The turning frame of a glass lifter is a square ring of steel tubes with an opening of 255 x 255 mm. Your part fills that opening and carries the ring on its bearing unit.

From the centre of the opening:

- the bearing unit's boss, 84 mm across, passes through;
- its flange, 150 mm across, is held by eight M8 bolts on a 120 mm circle, one of them on a line square to a side of the opening;
- an 8 mm steel disc is clamped between the flange and your part, and washers 21 mm across sit behind.

It stays on the tubes for good and must not rust, and the bolts must keep their tension. An upright pane loads it with 4.9 kN in its plane and a moment of 280 N m, a flat one with 4.9 kN square to its plane, all doubled in test. Yearly quantity: 100.

Everything here lies in one plane, so a laser-cut plate does the job, in S355 because it is welded to steel tubes.

The 280 N m sets the thickness. Spread round the flange's edge, it peaks at 280,000 / (π x 75²) = 16 N/mm. From there to the tubes is 52 mm, and with both edges held the plate bends over half of that. At 5 mm thick this gives 16 x 26 / 4.17 = about 100 MPa, and 200 MPa in test, below the yield of 355 MPa. The clamped disc helps further, but I do not count on it. A flat pane loads the same edge with 4,900 / (π x 150) = about 10 N/mm, so it bends the plate less.

The plate is 255 mm square with 4 mm corner radii. The middle hole is 84.3 mm, so the boss locates the unit with 0.3 mm of play. The eight holes are 9 mm for the M8 bolts. The clamped area is masked during painting, so the bolts do not lose tension as paint creeps. Bare steel would rust there, so it gets a thin coat of zinc silicate primer, which hardly creeps.

The part in build123d (millimetres):

```python
"""Centre plate."""

from build123d import *

CLEAR = {3: 3.4, 4: 4.5, 5: 5.5, 8: 9}
RING_IN = 127.5
PLATE_T = 5
FLANGE_BOLT_R = 60
FLANGE_BOLTS = 8
BOSS_D = 84
BOSS_PLAY = 0.3


def hub_pattern():
    with BuildSketch() as sketch:
        Circle((BOSS_D + BOSS_PLAY) / 2)
        with PolarLocations(FLANGE_BOLT_R, FLANGE_BOLTS):
            Circle(CLEAR[8] / 2)
    return sketch.sketch


with BuildPart() as part:
    with BuildSketch():
        RectangleRounded(2 * RING_IN, 2 * RING_IN, 4)
        add(hub_pattern(), mode=Mode.SUBTRACT)
    extrude(amount=PLATE_T)

result = part.part
```
